Please design the barrel of a disposable 10 mL laboratory syringe, 50 million a year. The plunger seals directly on it, without oil.

Datum: the face where the plunger's 12.6 mm front plate lands when empty. The sealing lip reaches 0.65 mm ahead of it, between 14.3 and 15.6 mm diameter. Its 15.6 mm bead needs 0.2 mm of squeeze along the whole travel; the bead's front edge, 0.5 mm ahead, reads zero. The head's 15.2 mm back rim is 1.5 mm behind the datum. Four ribs, 14 mm across, follow to 69 mm and need guiding. The thumb disc starts at 84.5 mm; leave 10 mm for fingers.

Stop the head beyond 11 mL. Mark every 0.5 mL. Tilting must clear the last air.

The tip is a male Luer slip: 3.925 to 3.990 mm at the end, 6% taper, at least 7.5 mm long.

Loads: 3 bar inside, and 66 N of thumb push held by two fingers. Water, ethanol, dilute bleach.

The liquid must be visible and ethanol must do no harm, so I mould the barrel in clear medical PP with a slip agent. A bead of 15.6 mm less 0.2 mm gives a 15.4 mm bore. It stays parallel, because any useful draft would use up the squeeze.

The wall is 0.75 mm. The flat front is 1.5 mm to bear 3 bar, with a channel round it where the lip parks. The cone is 3.95 mm at its end, 10 mm long and 5.5 mm off centre, so its passage opens near the bore's edge, where air gathers on tilting.

A ring 0.6 mm high stops the head at 11.2 mL, overlapping its rim by 0.5 mm a side, and guides the ribs with 0.1 mm of play. A core pin can't be drawn past it, so it is rolled in warm once the plunger is fitted. Rolling pushes the 0.75 mm wall inwards, so the finished barrel has a groove 0.6 mm deep outside the ring; a smooth outside would take 0.6 mm more plastic than the wall has there. For the mould, the same program with RING_STEPS left empty draws the tube without ring or groove.

The flange is 2 mm thick, and the tube swells towards it, where the fingers bend it. Inked vees, 5.37 mm per millilitre, form the scale. With its 21 lines alone, a volume would have to be counted off line by line, so figures from 0 to 10, 2.5 mm high, stand where the long ticks run past the short ones. They are upright with the tip up, each 0.4 mm below its own line and 2 mm clear of the next.

The model, in CadQuery:

```python
"""Barrel. It lies along x, tip toward -x, with x = 0 at its front rim; the brief's datum, where the plunger lands, is at x = 1.5."""

import cadquery as cq
from math import acos, atan2, cos, hypot, pi, radians, sin, tan

BORE, WALL, LENGTH = 15.4, 0.75, 74.5  # the bore is parallel, so that the seal and the scale are even
BORE_R, TUBE_R = BORE / 2, BORE / 2 + WALL
TUBE_DRAFT, FRONT_ROUND = 0.05, 0.7
FRONT_WALL = 1.5  # thicker than the tube, to bear the pressure
CHANNEL_X, CHANNEL_R, CORNER = WALL, 7.1, 0.25  # floor of the channel round the front wall, in which the lip parks
FLANGE_SPAN, FLANGE_WIDTH, FLANGE_T = 30.5, 19, 2
FLANGE_X = LENGTH - FLANGE_T
COLLAR_LENGTH, COLLAR_RISE = 6, 0.4  # the tube swells toward the flange, where the fingers bend it
COLLAR_X = FLANGE_X - COLLAR_LENGTH
FLANGE_SIDE_R, FLANGE_END_R, FLANGE_CORNER, EDGE_ROUND = 30, 25, 2, 0.3
GRIP_Y, GRIP_PITCH, GRIP_LENGTH, GRIP_WIDTH, GRIP_HEIGHT = 11.5, 2.4, 3, 0.8, 0.2
# Brake ring: rolled in warm once the plunger is in, which leaves a groove outside; RING_STEPS = [] gives the tube as moulded
RING_X, RING_HEIGHT, RING_LAND = 63, 0.6, 2  # its 45 degree flank stops the head, and its land guides the rod
RING_STEPS = [(RING_X, 0), (RING_X + RING_HEIGHT, RING_HEIGHT), (RING_X + RING_HEIGHT + RING_LAND, RING_HEIGHT), (RING_X + 2 * RING_HEIGHT + RING_LAND, 0)]
MOUTH_FLARE = 0.3  # lead-in for the seal
DRAFT = 1
LUER_D, LUER_TAPER, LUER_LENGTH = 3.95, 0.06, 10
TIP_OFFSET, TIP_ROUND, PASSAGE = 5.5, 0.3, 1.6
CAPACITY = 10
ML = 1000 / (pi * BORE_R**2)
ZERO_X = CHANNEL_X + CORNER
TICK_WIDTH, TICK_ARC = 0.4, 54
TICK_DEPTH = 0.08  # engraved and filled with ink; a side jaw of the mould lifts straight out of them
FIGURE_HEIGHT, FIGURE_WIDTH, FIGURE_PITCH, FIGURE_STROKE = 2.5, 1.4, 1.9, 0.3
FIGURE_X, FIGURE_Y = 1.85, 2  # middle of a figure, from its long tick and from the end of the short ones
# Strokes of the figures: steps to the right and up from the middle, and the digits that have the stroke
FIGURE_STROKES = [(0, 1, "02356789"), (0, 0, "2345689"), (0, -1, "0235689"),
                  (-1, 0.5, "045689"), (1, 0.5, "01234789"), (-1, -0.5, "0268"), (1, -0.5, "013456789")]


def tube_r(x):
    """The outside of the tube, which widens toward the flange."""
    return TUBE_R + x * tan(radians(TUBE_DRAFT))


# Tube with its collar, and the groove outside the brake ring
tube = (
    cq.Sketch()
    .polygon([(0, 0), (0, TUBE_R), *[(x, tube_r(x) - rise) for x, rise in RING_STEPS],
              (COLLAR_X, tube_r(COLLAR_X)), (FLANGE_X, TUBE_R + COLLAR_RISE), (FLANGE_X, 0), (0, 0)])
    .vertices(cq.selectors.NearestToPointSelector((0, TUBE_R, 0)))
    .fillet(FRONT_ROUND)
)
barrel = cq.Workplane("XY").placeSketch(tube).revolve(360, (0, 0, 0), (1, 0, 0))

# Finger flange: two wings with arched sides and ends
end_c = FLANGE_END_R - FLANGE_SPAN / 2  # centres of the arches, from the middle
side_c = FLANGE_SIDE_R - FLANGE_WIDTH / 2
centres = hypot(end_c, side_c)
angle = acos((FLANGE_END_R**2 + centres**2 - FLANGE_SIDE_R**2) / (2 * FLANGE_END_R * centres)) - atan2(side_c, end_c)
corner_y, corner_z = FLANGE_END_R * cos(angle) - end_c, FLANGE_END_R * sin(angle)  # where the arches meet
flange = (
    cq.Sketch()
    .arc((corner_z, -corner_y), (FLANGE_WIDTH / 2, 0), (corner_z, corner_y))
    .arc((corner_z, corner_y), (0, FLANGE_SPAN / 2), (-corner_z, corner_y))
    .arc((-corner_z, corner_y), (-FLANGE_WIDTH / 2, 0), (-corner_z, -corner_y))
    .arc((-corner_z, -corner_y), (0, -FLANGE_SPAN / 2), (corner_z, -corner_y))
    .assemble(tag="outline")
    .vertices(tag="outline")
    .fillet(FLANGE_CORNER)
)
barrel = barrel.union(
    cq.Workplane("ZY", origin=(LENGTH, 0, 0)).placeSketch(flange).extrude(FLANGE_T, taper=DRAFT)
)
barrel = barrel.edges().filter(lambda e: abs(e.Center().x - FLANGE_X) < 0.01).fillet(EDGE_ROUND)

# Grip ribs on the finger side of the wings
barrel = barrel.union(
    cq.Workplane("ZY", origin=(FLANGE_X, 0, 0))
    .rarray(GRIP_PITCH, 2 * GRIP_Y, 2, 2)
    .slot2D(GRIP_LENGTH, GRIP_WIDTH, 90)
    .extrude(GRIP_HEIGHT, taper=30)
)

# Luer cone, opposite the scale
cone = (
    cq.Sketch()
    .polygon([(-LUER_LENGTH, 0), (-LUER_LENGTH, LUER_D / 2),
              (CHANNEL_X, (LUER_D + LUER_TAPER * (LUER_LENGTH + CHANNEL_X)) / 2), (CHANNEL_X, 0), (-LUER_LENGTH, 0)])
    .vertices(cq.selectors.NearestToPointSelector((-LUER_LENGTH, LUER_D / 2, 0)))
    .fillet(TIP_ROUND)
)
barrel = barrel.union(
    cq.Workplane("XY", origin=(0, 0, -TIP_OFFSET)).placeSketch(cone).revolve(360, (0, 0, 0), (1, 0, 0))
)
# The root of the cone, on the front of the tube
barrel = barrel.edges(
    cq.selectors.BoxSelector((-0.1, -LUER_D, -TIP_OFFSET - LUER_D), (0.1, LUER_D, -TIP_OFFSET + LUER_D))
).fillet(TIP_ROUND)

# Bore, with the lip's channel, the brake ring and the lead-in
bore = (
    cq.Sketch()
    .polygon([(FRONT_WALL, 0), (FRONT_WALL, CHANNEL_R - (FRONT_WALL - CHANNEL_X)), (CHANNEL_X, CHANNEL_R), (CHANNEL_X, BORE_R),
              *[(x, BORE_R - rise) for x, rise in RING_STEPS], (FLANGE_X, BORE_R), (LENGTH, BORE_R + MOUTH_FLARE), (LENGTH, 0),
              (FRONT_WALL, 0)])
    .vertices(cq.selectors.BoxSelector((0, 1, -1), (RING_X / 2, BORE_R + 1, 1)))
    .fillet(CORNER)
)
barrel = barrel.cut(cq.Workplane("XY").placeSketch(bore).revolve(360, (0, 0, 0), (1, 0, 0)))

# Passage through the tip, tapered like the cone for an even wall
barrel = barrel.cut(
    cq.Workplane("XY", origin=(0, 0, -TIP_OFFSET))
    .polyline([(-LUER_LENGTH, 0), (-LUER_LENGTH, PASSAGE / 2),
               (FRONT_WALL, (PASSAGE + LUER_TAPER * (LUER_LENGTH + FRONT_WALL)) / 2), (FRONT_WALL, 0)])
    .close()
    .revolve(360, (0, 0, 0), (1, 0, 0))
)

# Ticks: long for whole millilitres, short for halves, all flush at one end
for first_x, count, arc in ((ZERO_X, CAPACITY + 1, TICK_ARC), (ZERO_X + ML / 2, CAPACITY, TICK_ARC / 2)):
    ticks = (
        cq.Sketch()
        .push([(first_x + i * ML, tube_r(first_x + i * ML)) for i in range(count)])
        .polygon([(-TICK_WIDTH, TICK_DEPTH), (0, -TICK_DEPTH), (TICK_WIDTH, TICK_DEPTH), (-TICK_WIDTH, TICK_DEPTH)])
    )
    barrel = barrel.cut(
        cq.Workplane("XY")
        .transformed(rotate=(90 + TICK_ARC / 2, 0, 0))
        .placeSketch(ticks)
        .revolve(arc, (0, 0, 0), (-1, 0, 0))
    )

# Figures beside the long ticks, upright with the tip up; their walls are parallel, so that the side jaw lifts out
reach_x, reach_y = (FIGURE_HEIGHT - FIGURE_STROKE) / 2, (FIGURE_WIDTH - FIGURE_STROKE) / 2  # from the middle to the outer strokes
places = [(ZERO_X + i * ML + FIGURE_X, FIGURE_Y + (k - (len(str(i)) - 1) / 2) * FIGURE_PITCH, digit)
          for i in range(CAPACITY + 1) for k, digit in enumerate(str(i))]
figures = cq.Workplane("XY", origin=(0, 0, TUBE_R))
for right, up, digits in FIGURE_STROKES:
    length, width = (reach_x + FIGURE_STROKE, FIGURE_STROKE) if right else (FIGURE_STROKE, FIGURE_WIDTH)
    figures = (
        figures.pushPoints([(x - up * reach_x, y + right * reach_y) for x, y, digit in places if digit in digits])
        .box(length, width, 3)
    )
# The tube below the engraving, which gives the figures an even depth
core = (
    cq.Workplane("XY")
    .polyline([(0, 0), (0, TUBE_R - TICK_DEPTH), (RING_X, tube_r(RING_X) - TICK_DEPTH), (RING_X, 0)])
    .close()
    .revolve(360, (0, 0, 0), (1, 0, 0))
)
barrel = barrel.cut(figures.cut(core))

result = barrel
```
